- Upper side member of a small underwater vehicle's frame. It carries a float and lets trapped air out as the frame fills.
- Datum: centre of the front elbow. The rear elbow's centre is 200 mm aft, on the same level.
- Both elbows have solvent-cement sockets for 20 mm PVC pipe, 16 mm deep, with the stop 11 mm from the elbow's centre.
- A float with a 20.5 mm bore normally covers 55 to 155 mm. It slides up to 22 mm forward or 12 mm aft and pushes upward with 2.6 N. A tie about 6 mm wide sits against each end.
- Someone may lift the whole vehicle, 26 N with water still in its frame, by the middle of this member.
- Pool and sea water, to 3 m.
- 32 a year.

The sockets settle the outside diameter and the length: 200 less two stops of 11 leaves 178 mm. I saw it from 20 x 1.5 PVC pipe, which cements directly into the elbows.

Lifting by the middle gives 26 x 178 / 4 = 1,157 N mm. Over a section modulus of 375 mm³ that is 3.1 MPa, so the thin wall is ample.

Air collects at the top, so two 4 mm holes go through the upper wall only, 23 mm from each end. That puts them 7 mm beyond the socket mouths and outside the float and its ties in their normal place. If the float is slid over a hole, air still escapes: the float pushes up, so its 0.5 mm of play opens above the pipe, where the hole is.

The part in CadQuery (millimetres):

```python
"""Top rail. It lies along z about its middle, 100 aft of the front elbow's centre; +z points aft and +x up."""

import cadquery as cq

PIPE_D, PIPE_WALL = 20, 1.5
SOCKET_STOP = 11
VENT_D, VENT_FROM_END = 4, 23  # the frame floods and drains through these
POST_X = 200
TOP_RAIL_L = POST_X - 2 * SOCKET_STOP

vents = (
    cq.Workplane("YZ")
    .pushPoints([(0, way * (TOP_RAIL_L / 2 - VENT_FROM_END)) for way in (-1, 1)])
    .circle(VENT_D / 2)
    .extrude(PIPE_D)
)

result = (
    cq.Workplane("XY", origin=(0, 0, -TOP_RAIL_L / 2))
    .circle(PIPE_D / 2)
    .circle(PIPE_D / 2 - PIPE_WALL)
    .extrude(TOP_RAIL_L)
    .cut(vents)
)
```
